Two of these plates, one above the other, make a balance bar that shares one pull between two pairs of fingers in a prosthetic hand.
- Three 4 mm stainless steel pins, set with locking compound, join the plates: the pivot at the origin, one at 12 mm on one side and one at 24 mm on the other, all on one line. The pins must sit tight.
- Brass spacers on the pins, 6 mm outside and 2.8 mm long, hold the plates apart.
- A 1 mm cord loops round each outer spacer and must not slip off over the plate's edge.
- The bar swings in a gap 6.4 mm high and needs play there.
- The cords pull the bar with up to 538 N together. Within the bar's swing they share that load by their arms. The swing ends both ways where the pin at 12 mm meets the end of a slot in the carriage that holds the pivot; from there one cord can take the whole load.
- Sweat and water may reach it.
- Make 240 a year, at low weight.

A flat lever with three tight holes is quickest cut from sheet. I take 1.5 mm aluminium 6061-T6: two plates and the spacer make 5.8 mm, which leaves 0.6 mm of play in the gap. The outline is laser cut. The 3.97 mm holes are drilled and reamed in a jig, because a laser-cut hole is too rough for a press fit. Sweat alone only dulls this alloy, but where brass or stainless steel touches it, sweat eats the bare metal away. So the plates are anodised after drilling and before reaming, which keeps the holes to size; the locking compound seals the reamed bores.

The ends have a 4 mm radius. That is the spacer's 3 mm plus the cord's 1 mm, so the plate covers the whole cord.

Within the swing the far cord takes a third of the pull, 179 N at 24 mm, or 4.3 N m at the pivot. On the stop, though, it can take all 538 N, or 12.9 N m. With a round of 5 mm radius at the pivot, the pair would then see about 275 MPa beside the hole, some 15% over the alloy's yield of at least 240 MPa. So this round has a 6 mm radius (`BAR_HUB = 6`). The plate widens to 12 mm there, and the stress is about 62 MPa within the swing and 186 MPa on the stop. Straight edges join the three rounds.

The part in build123d (millimetres):

```python
"""Bar plate."""

import math
from build123d import *

DOWEL_HOLE = 3.97  # reamed after anodising
BAR_T = 1.5
BAR_ARMS, BAR_HUB, BAR_END = (-12, 24), 6, 4  # arms: index and middle; ring and little. The hub bears the whole pull on one cord


def polar(r, degrees):
    return r * math.cos(math.radians(degrees)), r * math.sin(math.radians(degrees))


def bar_outline():
    with BuildSketch() as bar:
        for end in BAR_ARMS:
            lean = math.degrees(math.asin((BAR_HUB - BAR_END) / end))
            (hx, hy), (ex, ey) = polar(BAR_HUB, lean), polar(BAR_END, lean)
            corners = [(hx, hy), (ex, end + ey), (-ex, end + ey), (-hx, hy)]
            Polygon(*(corners if end > 0 else corners[::-1]), align=None)
            with Locations((0, end)):
                Circle(BAR_END)
        Circle(BAR_HUB)
    return bar.sketch


with BuildPart() as plate:
    extrude(bar_outline(), amount=BAR_T)
    with Locations(*((0, y) for y in (0, *BAR_ARMS))):
        Hole(DOWEL_HOLE / 2)

result = plate.part
```
